A NEMA 23 stepper stands upright on this bracket and drives a pipette's piston through an 8 mm lead screw that hangs below it. The motor is 57 mm square with a pilot of 38.1 mm, 1.6 mm high, and four holes for M4 at 47.14 mm spacing; its axis lies 30 mm in front of a vertical plate 61 mm wide. That plate has two holes for M4 screws from behind, 12 mm to either side of the middle and 7.5 mm below the motor's face. The piston's reaction lifts the motor with up to 450 N, and a cover below reaches 61 mm out from the plate and up to 17 mm under the motor's face. One is needed per machine, 12 a year.

The lifting force tips the bracket about its upper rear edge with 450 × 0.030 = 13.5 N m. The M4 screws lie 7.5 mm below that edge, so each takes 13.5/0.0075/2 = 900 N. A 15 mm block puts them in mid-thickness and leaves room for threads 9 mm deep. Its root sees about 6 MPa.

It is milled from aluminium, 61 mm wide like the plate and 60 mm deep, which carries the whole motor flange and does not stand out beyond the cover below.

A recess of 38.2 mm, 2 mm deep, centres the motor's pilot, so the screw stands 30 mm from the plate without adjustment. A 14 mm hole lets the lead screw through with 3 mm all round. The four motor holes are tapped M4 right through, so the motor is screwed on from above and needs no nuts.

The model, in CadQuery:

```python
"""Pipette mount."""

import cadquery as cq

SIDES = (-1, 1)
PITCH = {3: 0.5, 4: 0.7, 5: 0.8, 6: 1, 8: 1.25, 12: 1.75}
TAP_DRILL = {3: 2.5, 4: 3.3, 5: 4.2, 6: 5, 8: 6.8, 12: 10.2}
LEAD_IN = 0.5
LIFT_SADDLE = (102, 59)
PIPETTE_AXIS = 30
MOUNT_T = 15
MOUNT_D = 60
STEPPER_HOLES = 47.14
STEPPER_PILOT = 38.1


def tap(body, plane, points, size, depth):
    """Blind threads; the tap drill goes three pitches further."""
    return (
        body.copyWorkplane(plane)
        .pushPoints(points)
        .circle(size / 2)
        .cutBlind(depth)
        .copyWorkplane(plane)
        .pushPoints(points)
        .circle(TAP_DRILL[size] / 2)
        .cutBlind(depth + 3 * PITCH[size])
    )


mount_screws = [(s * 12, -MOUNT_T / 2) for s in SIDES]

mount = (
    cq.Workplane("XY", origin=(0, -MOUNT_D / 2, -MOUNT_T))
    .box(LIFT_SADDLE[1] + 2, MOUNT_D, MOUNT_T, centered=(True, True, False))
    .faces(">Z")
    .workplane(origin=(0, -PIPETTE_AXIS, 0))
    .hole(STEPPER_PILOT + 0.1, 2)
    .faces(">Z")
    .edges("%CIRCLE")
    .chamfer(LEAD_IN)
    .faces(">Z")
    .workplane(origin=(0, -PIPETTE_AXIS, 0))
    .hole(14)
    .rarray(STEPPER_HOLES, STEPPER_HOLES, 2, 2)
    .hole(4)
)
mount = tap(mount, cq.Workplane("XZ"), mount_screws, 4, 9)

result = mount
```
